A drone stands on two carbon legs, and this fitting fastens one leg to the hull's underside. Datum: the leg's axis is z, with z = 0 at the hull's pad and negative down the leg; x points forward.

- Leg: tube 25 outside, 23 inside, with two 3.1 mm pin holes through its wall at z −19, 32 degrees to either side of the front. It runs on 26 mm into a close bore in the hull, which shares the bending.
- Hull pad: square to the leg, an ellipse 78 × 37 mm centred at x 8. It has M4 threads at x −20, y ±6 and x 29, y ±10.
- Worst load, a 3 g landing: 7 N·m of twist about the leg, 122 N along it and 30 N·m of bending in the tube.
- The leg must keep its heading for the aircraft's life.
- Outdoors, dry, dusty. 120 a year.

The shape blends a round tube into an oval pad, with holes from several sides. Sintered PA12 gives that without tooling, which suits 120 a year.

The body is 33 mm long and tapers from the pad's 78 × 37 mm ellipse to 37 × 32 mm at its mouth. The 25.2 mm bore leaves 0.1 mm all round for epoxy. Sintering can miss that size by 0.2 to 0.3 mm, so a bore that comes out tight must be reamed to 25.2 mm before bonding. Bond area is about 2,600 mm², so the twist shears the glue by only 7,000 / (12.5 × 2,600) = 0.2 MPa.

A bond can still fail unseen, so two M3 screws also pass through the tube's wall, 32 degrees to either side of the front. On their own they would carry 7 / 0.0125 / 2 = 280 N each. They thread into brass inserts, with their heads sunk in 7 mm pockets.

Under the four M4 heads the flange is 6 mm thick; 8.6 mm wells from below let the heads and the driver in.

The model, in build123d:

```python
"""Leg socket. Bonded to the leg; two screws pass the tube's wall as pins.

The hull's pad, z = 0 in the brief, lies at z = 508 here; the mouth is at z = 475.
"""

from build123d import *

X = Vector(1, 0, 0)
Z = Vector(0, 0, 1)
BASE = (Align.CENTER, Align.CENTER, Align.MIN)
CUT = Mode.SUBTRACT
SIDES = (-1, 1)  # right, left
CLEAR, FITTED = {2.5: 2.9, 3: 3.4, 4: 4.5}, 3.1  # clearance holes, and the close one in which an M3 locates a piece
INSERT_LENGTH = {2.5: 4, 3: 4, 4: 8}
LEAD_IN = 0.5
LEG_D = 25
SOCKET_Z, FLANGE_T, LEG_PLAY = (475, 508), 6, 0.2
LEG_PIN_ANGLE, LEG_PIN_Z, LEG_PIN_R = 32, 489, 22
SOCKET_SCREWS = [(x, s * y) for x, y in ((-20, 6), (29, 10)) for s in SIDES]


def facing(at, along):
    """A place whose z points along."""
    return Location(Plane(at, z_dir=along))


def spot(place, *point):
    return (place * Pos(*point)).position


def way(place, along):
    return spot(place, *along) - place.position


LEG_PINS = [Rot(0, 0, s * LEG_PIN_ANGLE) * facing((LEG_PIN_R, 0, LEG_PIN_Z), X) for s in SIDES]  # on a leg


def rod(at, along, d, length, mode=Mode.ADD):
    with Locations(facing(at, along)):
        Cylinder(d / 2, length, align=BASE, mode=mode)


def hole(at, along, d, depth, lead_in=0.0):
    rod(at, along, d, depth, CUT)
    if lead_in:
        with Locations(facing(at, along)):
            Cone(d / 2 + lead_in, d / 2, lead_in, align=BASE, mode=CUT)


def socket_flange(z):
    with BuildSketch(Plane.XY.offset(z)) as outline:
        with Locations((8, 0)):
            Ellipse(39, 18.5)
    return outline.sketch


low, top = SOCKET_Z
with BuildPart() as p:
    with BuildSketch(Plane.XY.offset(low)) as mouth:
        with Locations((2, 0)):
            Ellipse(18.5, 16)
    loft([mouth.sketch, socket_flange(top)])
    hole((0, 0, low), Z, LEG_D + LEG_PLAY, top - low, LEAD_IN)
    for pin in LEG_PINS:
        hole(pin.position, way(pin, Z), 7, 12)
        hole(pin.position, way(pin, -Z), 4, INSERT_LENGTH[3] + 1)
        hole(pin.position, way(pin, -Z), FITTED, LEG_PIN_R - 5)
    for sx, sy in SOCKET_SCREWS:
        hole((sx, sy, top), -Z, CLEAR[4], FLANGE_T)
        hole((sx, sy, top - FLANGE_T), -Z, 8.6, top - low)

result = p.part
```
